- First stage of a small disc drive: 48:1 between a 6,000 rpm motor and a 48-tooth acetal wheel of module 0.7.
- Datum: x along the worm's axis, x = 0 at the wheel's centre. The axes are 19.6 mm apart; the wheel is 5 mm wide.
- The motor's shaft enters from +x as far as x = 10.5. It is 2.0 mm thick, with a 2.08 mm knurl from x = 12 to 17. The motor's boss ends at x = 19.3.
- A 684 ball bearing, 4 x 9 x 4 mm, sits at x = -15 to -11. It must take the thrust both ways, 17 N rated and 34 N peak. Its inner ring is 5.6 mm outside.
- The trough's side wall lies 4.2 mm from the worm's axis. Behind the bearing the hole is 7.6 mm wide and ends at x = -17.3.
- Greased; long runs with reversals.
- 120,000 yearly.

48:1 on 48 teeth means a single start. With 19.6 mm centres and a 33.6 mm wheel, the pitch diameter must be 5.6 mm. The thread is then 7.0 mm outside and 3.85 mm at its root, with a 2.2 mm lead.

It slides at π x 5.6 mm x 100 a second = 1.8 m/s. Brass runs smoothly on greased acetal and carries heat away. It also cuts freely, so bore, thread and journal are all turned in one chucking and run true to each other.

The thread covers x = -6 to 6, more than the mesh needs. A 5.2 mm collar bears on the bearing's inner ring only, and a groove behind the bearing takes a retaining clip for the thrust toward the motor. That clip is 7 mm across; flat on the bearing, it would rub on the outer ring, which stands still and begins at 6 mm. So a steel spacer 4.1 mm inside, 5.2 mm outside and 0.2 mm thick goes between bearing and clip. It slips over the 4.005 mm journal and touches the inner ring only. The drive's designer is asked to add it, to go on after the bearing. To suit it, the groove lies at x = -15.85 to -15.2 and the worm ends at x = -16.9. That leaves 0.4 mm to the end of the hole.

On the motor's side a 3.8 mm hub holds a reamed 2 mm bore, 8.5 mm deep. The knurl bites along its full 5 mm, and the shaft's tip doesn't reach the bottom.

CAD program (build123d, mm):

```python
"""Worm. Its axis is z here: the brief's x is this program's z, with the same origin and the motor toward +z."""

import math
from build123d import *

DRAFT = 1
WORM_MODULE = 0.7
WORM_D = 5.6
WORM_LEAD = math.pi * WORM_MODULE
WORM_OD, WORM_ROOT = WORM_D + 2 * WORM_MODULE, WORM_D - 2.5 * WORM_MODULE
WORM_X = (-16.9, -11, -6, 6, 17.5)  # end, bearing's shoulder, thread from and to, end of the hub
WORM_HUB_D, WORM_BORE_L, WORM_COLLAR = 3.8, 8.5, (5.2, 1.2)
BEARING_BORE = 4
BEARING_W = 4
BEARING_X = WORM_X[1] - BEARING_W
JOURNAL_PRESS = 0.005
CLIP_GROOVE = 3.2
CLIP_T = 0.6
CLIP_PLAY = 0.05
SPACER_T = 0.2  # the spacer keeps the clip off the bearing's outer ring
MOTOR_SHAFT_D = 2


def lean(height, angle=DRAFT):
    return abs(height) * math.tan(math.radians(angle))


WORM_TIP = 0.51  # width of the thread's groove at its root
CLIP_X = BEARING_X - SPACER_T - CLIP_T

end, shoulder, start, stop, hub_end = WORM_X
journal, hub, outside, root, edge = (BEARING_BORE + JOURNAL_PRESS) / 2, WORM_HUB_D / 2, WORM_OD / 2, WORM_ROOT / 2, 0.3
bore, collar, neck, clip = MOTOR_SHAFT_D / 2, WORM_COLLAR[0] / 2, shoulder + WORM_COLLAR[1], CLIP_GROOVE / 2
with BuildPart() as worm:
    # groove for the clip, journal, collar, thread's blank, and hub with the reamed bore
    with BuildSketch(Plane.XZ):
        Polygon((0, end), (journal - edge, end), (journal, end + edge), (journal, CLIP_X - CLIP_PLAY), (clip, CLIP_X - CLIP_PLAY), (clip, CLIP_X + CLIP_T), (journal, CLIP_X + CLIP_T), (journal, shoulder),
                (collar, shoulder), (collar, neck), (hub, neck), (hub, start), (outside, start), (outside, stop), (hub, stop), (hub, hub_end),
                (bore + edge, hub_end), (bore, hub_end - edge), (bore, hub_end - WORM_BORE_L), (0, hub_end - WORM_BORE_L - 0.6), align=None)
    revolve(axis=Axis.Z)
    # one right-hand start, 20 degree flanks
    mouth = WORM_TIP / 2 + lean(outside + 0.2 - root, 20)
    section = Face(Wire.make_polygon([(root, 0, -WORM_TIP / 2), (outside + 0.2, 0, -mouth), (outside + 0.2, 0, mouth), (root, 0, WORM_TIP / 2)]))
    groove = Solid.sweep(section, Edge.make_helix(WORM_LEAD, WORM_LEAD, WORM_D / 2), is_frenet=True)
    for k in range(math.floor(start / WORM_LEAD) - 1, math.ceil(stop / WORM_LEAD) + 1):
        add(Pos(0, 0, (k - 0.25) * WORM_LEAD) * groove, mode=Mode.SUBTRACT)

result = worm.part
```
